With the pump stopped, the fitter pushes a valve by hand to empty a hose before he uncouples it. He needs something to press.

The valve's rod is 10 mm in diameter and stands up through a round crown 22 mm across. Its end has an M5 thread, 9 mm deep, and lies 7.5 mm above the crown. It has to travel 7 mm down, against a spring that rises from 45 to 81 N. The rod also makes this stroke by itself each time the wrench advances, so nothing may catch a glove or hit the crown. The cylinder is put together over the bare rod, so this part goes on last. Expect oily gloves, rain and 500 pumps a year.

A thumb must bear 81 N. On the bare 10 mm rod that is 1.0 MPa; on a disc of 22 mm it falls to 0.21 MPa, which is comfortable through a glove. The disc matches the crown below it, so its rim doesn't stand out past it. Straight on the rod, though, the disc would close the gap between them at each stroke, from 7.5 to 0.5 mm, and could nip a glove and crush the fingertip in it. So it stands on a neck 10 mm in diameter and 24.5 mm long, turned in one piece with it: 25 mm stays open at full stroke, the usual least gap for a finger. The rim overhangs the neck by 6 mm, but a glove under it has that room to slip out.

The neck's foot sits on the rod's end, 7.5 mm above the crown, and so keeps 0.5 mm of air at full stroke. The disc is 5 mm thick, with 0.5 mm chamfers on both rims.

An M5 stud, 8 mm long, is turned in one piece with the neck and disc and screws into the rod after the cylinder is in place. Thread locker holds it. The load only presses the neck onto the rod, so the thread has little to carry.

That makes it a simple lathe part in free-cutting steel, zinc plated against rain.

The part in OpenSCAD (millimetres):

```openscad
// Dump button.

$fn = 96;

M5 = [5, 0.8];  // d, pitch
CROWN_D = 22;
BUTTON_H = 5;
BUTTON_STUD = 8;
NECK_D = 10;
NECK_L = 24.5;  // keeps 25 open for a finger between disc and crown at full stroke

// Revolves an outline of [diameter, z] corners.
module turned(corners) {
    rotate_extrude()
        polygon([for (c = corners) [c[0] / 2, c[1]]]);
}

// Corners of a male thread below z = 0, with its lead-in and relief.
function stud(thread, length) =
    let (
        d = thread[0],
        pitch = thread[1],
        root = d - 1.4 * pitch,
        lead = 0.7 * pitch
    )
    [[0, -length], [root, -length], [d, lead - length], [d, -1.5], [root, -1.5], [root, 0]];

turned(concat(
    stud(M5, BUTTON_STUD),
    [
        [NECK_D, 0],
        [NECK_D, NECK_L],
        [CROWN_D - 1, NECK_L],
        [CROWN_D, NECK_L + 0.5],
        [CROWN_D, NECK_L + BUTTON_H - 0.5],
        [CROWN_D - 1, NECK_L + BUTTON_H],
        [0, NECK_L + BUTTON_H]
    ]
));
```
